Three trestles carry the infeed bed of a drilling machine. In each, this part runs rearward from the foot of the front post to a rear foot plate and keeps the trestle from tipping. Distances count from the post's rear face; the post is 65 mm square. The rear foot plate is centred at 857.5 mm, is 120 mm wide and 88 mm long, and its top is level with the post's foot. Its two screws stand 49 mm either side of the centre line under 16 mm washers. A tie 40 mm wide crosses underneath at 767.5 mm. On two trestles a 40 mm square post stands on top at 352.5 mm and brings down up to 310 N. Three a year, painted, indoors.

A beam on two feet with a light load near its middle: rectangular S235 tube, 50 x 60 x 4 mm, is sawn square at both ends and welded in.

At 310 N, the bending moment is 310 x 352.5 x 505/857.5 = 64 Nm. Over a section modulus of about 12 cm³ that is 5 N/mm². The size therefore comes from the joints, not from strength:

- 50 mm of width takes the 40 mm post with 5 mm on each side.
- The same width leaves 16 mm to the foot screws' washers, enough for a key.
- The taller side stands upright, where it is stiffer.
- A 4 mm wall welds easily to the posts.

The length is 887.5 mm. The tube ends 30 mm past the foot's centre, so 14 mm of plate remains behind it for the weld.

CAD program (CadQuery, mm):

```python
"""Cross tube."""

import cadquery as cq

BED_POST = 65
BED_POST_Y = -300
REAR_SHOE_Y = 590
CROSS_TUBE = (50, 60)


def tube(w, h, wall, length):
    """Hollow section about the y axis, with the corners of cold-formed tube."""
    outer = cq.Workplane("XZ").rect(w, h).extrude(-length).edges("|Y").fillet(2 * wall)
    bore = (
        cq.Workplane("XZ")
        .rect(w - 2 * wall, h - 2 * wall)
        .extrude(-length)
        .edges("|Y")
        .fillet(wall)
    )
    return outer.cut(bore)


result = tube(*CROSS_TUBE, 4, REAR_SHOE_Y + 30 - BED_POST_Y - BED_POST / 2)
```
